At the end of a welding robot's forearm this housing swings about axis J5 and carries tool axis J6, pointing down. The datum is where they cross. The forearm leaves 73 mm each side, but only 45 left within 56 of J5.

A reducer output drives it from the left: face 41 out, 56 across, six M5 threads on a 25 circle, a 6 mm dowel on 42. At 71 right it takes a 35 mm bearing stub with four M4 screws on 48. A 4 mm pin through the forearm's right side sets J5's zero, in a hole 52 down and 19 back. The tool's bearing, 60 by 90 by 13, has its lower face 100 down, clamped by a ring from below with six M4 screws on 103. Above it lie a gear 81 across, 74 to 84 down, and a 68 mm seal. The pinion stands 48 right in a 40 mm adjusting sleeve, driven by bevels on J5. A 28 mm cable passes the middle. Torque peaks at 74 N m. 400 yearly.

The cable takes the middle, so the housing is a ring below with a cheek on the left and a gear case on the right. Between the cheek's screw heads and the gear case 50 mm stays open for the 28 mm cable.

One casting holds all the bores, so bearing, pinion and bevel axes keep their places without joints to align. I choose A356, because this weight hangs at the end of the arm, and sand casting for 400 a year. It is milled from four sides.

The underside is milled so that the tool bearing stands 0.3 mm proud, and the ring below clamps its outer race rather than the housing. The gear room is 83 mm across, 1 mm clear all round the gear. The sleeve's bore is 0.5 mm off the pinion's axis, so that turning an eccentric sleeve in it changes the gears' play. Threaded holes let grease in and out.

The model, in FreeCAD:

```python
"""Wrist."""

import math
import FreeCAD as App
import Part
from FreeCAD import Vector

STOCK = 3  # machining stock on castings
PITCH = {3: 0.5, 4: 0.7, 5: 0.8, 6: 1, 8: 1.25, 10: 1.5, 12: 1.75}
CLEAR = {3: 3.4, 4: 4.5, 5: 5.5, 6: 6.6, 8: 9, 10: 11, 12: 13.5}
POINT = 140  # drill point
LEFT, RIGHT, FORE, DOWN, UP = (Vector(*v) for v in [(-1, 0, 0), (1, 0, 0), (0, 1, 0), (0, 0, -1), (0, 0, 1)])
O_RING_GAP = 1.5
O_RING_ROOM = 5.4
SMALL_DOWEL = (6, 16)
J5_SEAT = -62
J5_OUT = (56, 21)
J5_OUT_BOLTS = (25, 6, 5)
J5_DOWEL_PCD = 42
J5_MARK = (-19, -52, 4)  # (y, z) on the wrist, and the pin: with the wrist straight, it goes in through the right beam's rim
RING_Z0 = -64
RING_Z1 = -100
RING_PLAN = [(-60, -26, 40), (-26, -60, 40), (36, -60, 30), (71, -36, 8), (71, 36, 8), (36, 60, 30), (-26, 60, 40), (-60, 26, 40)]
CHEEK_R, CHEEK_X0, CHEEK_X1, GEAR_CASE_X0, GEAR_CASE_X1, GEAR_CASE_R, GEAR_CASE_W = 38, -44, -30, 25, 71, 32, 56
MODULE = 1
SPUR_TEETH = (17, 79)
PINION_X = MODULE * sum(SPUR_TEETH) / 2
PINION_BEARING, PINION_BEARINGS_Z = (12, 32, 10), (-56, -34)  # 6201
ECCENTRIC, THROW = (40, 27, 2), 0.5  # the sleeve round them: diameter, hole and thickness of its shoulder; how far its bore is off centre
SHIM_T = 0.5
TRUNNION_BORE = 35
TRUNNION_PCD = 48
TRUNNION_ANGLES = (30, 150, 210, 330)
J6_BEARING = (60, 90, 13)
J6_GEAR_Z = (-84, -74)
J6_GEAR_SEAL = (55, 68, 8)
SEAL_RING_BOLTS = (103, 6)
RING_CLAMP = 0.3  # the J6 bearing's split outer ring, which may be 0.12 narrow, stands so far out of its seat, and the seal ring clamps it
GREASE_BOSS, GREASE_Z = (-52, -28, 20), -82  # x, y, diameter
WRIST_LUG = (-58, -44, 16, 62)  # from and to x, from and to y: its whole width is rooted in the ring


def facing(at, out):
    x_dir = FORE if abs(out.x) > 0.9 else RIGHT
    return App.Placement(Vector(at), App.Rotation(x_dir, out.cross(x_dir), out, "ZXY"))


def round_about(at, out, pcd, angles):
    place = facing(at, out)
    return [place.multVec(Vector(pcd / 2 * math.cos(math.radians(a)), pcd / 2 * math.sin(math.radians(a)), 0)) for a in angles]


def ring(at, out, pcd, count, start=0):
    """The points of a bolt circle."""
    return round_about(at, out, pcd, [start + 360 * k / count for k in range(count)])


def outline(z, corners):
    """A face through corners (x, y, radius)."""
    spots, turns = [Vector(c[0], c[1], z) for c in corners], []
    for k, (corner, p) in enumerate(zip(corners, spots)):
        a = (spots[k - 1] - p).normalize()
        b = (spots[(k + 1) % len(spots)] - p).normalize()
        half, r = a.getAngle(b) / 2, corner[2]
        turns.append((p + a * (r / math.tan(half)), p + (a + b).normalize() * (r / math.sin(half) - r), p + b * (r / math.tan(half))))
    edges = []
    for turn, after in zip(turns, turns[1:] + turns[:1]):
        edges.append(Part.Arc(*turn).toShape())
        edges.append(Part.LineSegment(turn[-1], after[0]).toShape())
    return Part.Face(Part.Wire(edges))


def oblong(u0, u1, v0, v1, r):
    return [(u0, v0, r), (u1, v0, r), (u1, v1, r), (u0, v1, r)]


def pear(big, big_r, small, small_r):
    """Two circles and their tangents."""
    way = (small - big).normalize()
    angle = math.degrees(math.acos((big_r - small_r) / (small - big).Length))
    a, b = (App.Rotation(RIGHT, s * angle).multVec(way) for s in (1, -1))
    return Part.Face(Part.Wire([
        Part.Arc(big + a * big_r, big - way * big_r, big + b * big_r).toShape(),
        Part.LineSegment(big + b * big_r, small + b * small_r).toShape(),
        Part.Arc(small + b * small_r, small + way * small_r, small + a * small_r).toShape(),
        Part.LineSegment(small + a * small_r, big + a * big_r).toShape()]))


def round_end(solid, way, edge):
    far = max(solid.Faces, key=lambda f: f.CenterOfMass.dot(way))
    return solid.makeFillet(edge, far.Edges)


def prism(face, way, length, edge=0):
    """A face drawn out along way, with the far edges rounded."""
    solid = face.extrude(way * length)
    return round_end(solid, way, edge) if edge else solid


def rod(at, way, d, length, edge=0):
    solid = Part.makeCylinder(d / 2, length, Vector(at), way)
    return round_end(solid, way, edge) if edge else solid


def block(x0, x1, y0, y1, z0, z1, edge=0):
    box = Part.makeBox(x1 - x0, y1 - y0, z1 - z0, Vector(x0, y0, z0))
    return box.makeFillet(edge, box.Edges) if edge else box


def turned(profile, at=(0, 0, 0), way=UP):
    """A profile of (diameter, height), revolved."""
    points = [Vector(d / 2, 0, h) for d, h in profile]
    solid = Part.Face(Part.makePolygon(points + points[:1])).revolve(Vector(0, 0, 0), UP, 360)
    solid.Placement = facing(at, way)
    return solid


def seat(at, out, d, depth, over=0, lead=0):
    """A round recess."""
    mouth = [(d, -lead), (d + 2 * lead, 0)] if lead else [(d, over)]
    return turned([(0, -depth), (d, -depth), *mouth, (0, over)], at, out)


def drill_size(kind, d):
    return round(d - PITCH[d] + 0.01, 1) if kind == "tap" else round(d - 0.2, 1) if kind == "ream" else d


def holes(at, out, kind, d, depth, over=0):
    """Holes of one kind: drill, tap (d is the thread), ream, or flat (a counterbore). `depth` is that of the full size."""
    drill = drill_size(kind, d)
    drilled = depth + (2 * PITCH[d] if kind == "tap" else 1 if kind == "ream" else 0)
    tip = drilled + (0 if kind == "flat" else drill / 2 / math.tan(math.radians(POINT / 2)))
    step = [(drill, -depth), (d, -depth)] if drill < d else []
    return [turned([(0, -tip), (drill, -drilled), *step, (d, over), (0, over)], p, out) for p in at]


def o_ring_step(at, out, d, depth=O_RING_GAP):
    """The step at the mouth of a bore, where an O-ring lies round the spigot."""
    return seat(at, out, d + O_RING_ROOM, depth)


J5_OUTPUT = J5_SEAT + J5_OUT[1]
GEAR_CASE_TOP, J6_BEARING_Z = 30, RING_Z1 + J6_BEARING[2]
GEAR_ROOM_Z = J6_GEAR_Z[1] + 2
ECCENTRIC_TOP = Vector(PINION_X, THROW, GEAR_CASE_TOP)
ECCENTRIC_Z = (PINION_BEARINGS_Z[0] - ECCENTRIC[2], PINION_BEARINGS_Z[1] + PINION_BEARING[2])


def wrist_casting():
    wrist = prism(outline(RING_Z1 - STOCK, RING_PLAN), UP, RING_Z0 - RING_Z1 + STOCK, 5)
    wrist = wrist.fuse(rod((0, 0, RING_Z0 - 1), UP, 78, 7)).removeSplitter()
    seam = [e for e in wrist.Edges if isinstance(e.Curve, Part.Circle)
            and abs(e.Curve.Radius - 78 / 2) < 0.01 and abs(e.CenterOfMass.z - RING_Z0) < 0.01]
    wrist = wrist.makeFillet(3, seam)
    case_z, case_h = RING_Z0 - 2, GEAR_CASE_TOP - RING_Z0 + 2
    for piece in [
        # left: the cheek on the J5 output; right: the case of the bevel gears
        prism(pear(Vector(CHEEK_X0, 0, 0), CHEEK_R, Vector(CHEEK_X0, 0, RING_Z0), 30), RIGHT, CHEEK_X1 + 2 - CHEEK_X0, 3),
        prism(outline(case_z, oblong(GEAR_CASE_X0, GEAR_CASE_X1 - 2, -GEAR_CASE_W / 2, GEAR_CASE_W / 2, 6)), UP, case_h),
        rod((GEAR_CASE_X1 - 16, 0, 0), RIGHT, 2 * GEAR_CASE_R - 5, 16 + STOCK),
        prism(outline(case_z, oblong(PINION_X, GEAR_CASE_X1 - 0.2, -14, 14, 3)), UP, case_h),
        # a lug at the front, and the boss of the grease inlet
        block(*WRIST_LUG, RING_Z1 + 8, RING_Z0 - 3, 3),
        rod((*GREASE_BOSS[:2], RING_Z1 + 2), UP, GREASE_BOSS[2], 26, 7),
    ]:
        wrist = wrist.fuse(piece).removeSplitter()
    for core in [
        turned([(0, RING_Z1 - 5), (77, RING_Z1 - 5), (77, GEAR_ROOM_Z - STOCK), (49, GEAR_ROOM_Z - STOCK), (49, RING_Z0 + 8), (0, RING_Z0 + 8)]),
        rod(ECCENTRIC_TOP, DOWN, ECCENTRIC[0] - 2 * STOCK, GEAR_CASE_TOP - ECCENTRIC_Z[0] - STOCK),
        rod((GEAR_CASE_X1 + STOCK, 0, 0), LEFT, TRUNNION_BORE - 2 * STOCK, GEAR_CASE_X1 - GEAR_CASE_X0 + STOCK),
    ]:
        wrist = wrist.cut(core)
    return wrist.Solids[0]


UNDERSIDE = Vector(0, 0, RING_Z1 + RING_CLAMP)
GREASE_IN = [(GREASE_BOSS[0] - GREASE_BOSS[2] / 2, GREASE_BOSS[1], GREASE_Z)]
WRIST_JIG = [
    # bevel grease inlet
    holes([(PINION_X, GEAR_CASE_W / 2, ECCENTRIC_Z[1])], FORE, "tap", 8, 11.5),
    # eccentric screw
    holes([(PINION_X, GEAR_CASE_W / 2, sum(ECCENTRIC_Z) / 2)], FORE, "tap", 5, 9)]
WRIST_CUTS = [
    # underside
    block(-62, 72, -61, 61, RING_Z1 - 2 * STOCK, UNDERSIDE.z),
    # seal ring O-ring
    o_ring_step(UNDERSIDE, DOWN, J6_BEARING[1], O_RING_GAP - RING_CLAMP),
    # J6 bearing
    seat((0, 0, RING_Z1 + O_RING_GAP), DOWN, J6_BEARING[1], J6_BEARING[2] - O_RING_GAP, lead=0.4),
    # gear room
    seat((0, 0, J6_BEARING_Z), DOWN, 83, GEAR_ROOM_Z - J6_BEARING_Z),
    # gear seal
    seat((0, 0, GEAR_ROOM_Z), DOWN, *J6_GEAR_SEAL[1:], lead=0.5),
    # seal ring screws
    holes(ring(UNDERSIDE, DOWN, *SEAL_RING_BOLTS), DOWN, "tap", 4, 9),
    # grease inlet, grease outlet, grease way
    holes(GREASE_IN, LEFT, "tap", 6, 10, over=1),
    holes([(GEAR_CASE_X1, 0, GREASE_Z + 3)], RIGHT, "tap", 6, 15, over=1),
    holes(GREASE_IN, LEFT, "drill", drill_size("tap", 6), 35, over=1),
    # pinion room
    holes([(PINION_X, 0, GEAR_CASE_TOP)], UP, "flat", 22, GEAR_CASE_TOP - J6_GEAR_Z[0] + 2),
    # eccentric
    seat(ECCENTRIC_TOP, UP, ECCENTRIC[0], GEAR_CASE_TOP - ECCENTRIC_Z[0] + SHIM_T, lead=0.5),
    # trunnion face
    seat((GEAR_CASE_X1, 0, 0), RIGHT, 2 * GEAR_CASE_R, 0, over=STOCK),
    # trunnion O-ring
    o_ring_step((GEAR_CASE_X1, 0, 0), RIGHT, TRUNNION_BORE),
    # trunnion bore
    seat((GEAR_CASE_X1 - O_RING_GAP, 0, 0), RIGHT, TRUNNION_BORE, GEAR_CASE_X1 - GEAR_CASE_X0, lead=0.4),
    # trunnion screws
    holes(round_about((GEAR_CASE_X1, 0, 0), RIGHT, TRUNNION_PCD, TRUNNION_ANGLES), RIGHT, "tap", 4, 9.5),
    # J5 zero mark
    holes([(GEAR_CASE_X1 - 2, *J5_MARK[:2])], RIGHT, "ream", J5_MARK[2], 5, over=1),
    # cheek seat
    holes([(CHEEK_X1 + 2, 0, 0)], RIGHT, "flat", TRUNNION_BORE - 1, 2, over=1),
    # output pilot
    seat((CHEEK_X0, 0, 0), LEFT, J5_OUT[0], J5_OUTPUT - CHEEK_X0, lead=0.5),
    # output screws
    holes(ring((J5_OUTPUT, 0, 0), LEFT, *J5_OUT_BOLTS[:2]), LEFT, "drill", CLEAR[5], CHEEK_X1 + 3 - J5_OUTPUT),
    # output dowel
    holes(ring((J5_OUTPUT, 0, 0), LEFT, J5_DOWEL_PCD, 1), LEFT, "ream", SMALL_DOWEL[0], SMALL_DOWEL[1] / 2)]

wrist = wrist_casting()
for cut in WRIST_CUTS + WRIST_JIG:
    wrist = wrist.cut(cut)

result = wrist
Part.show(result)
```
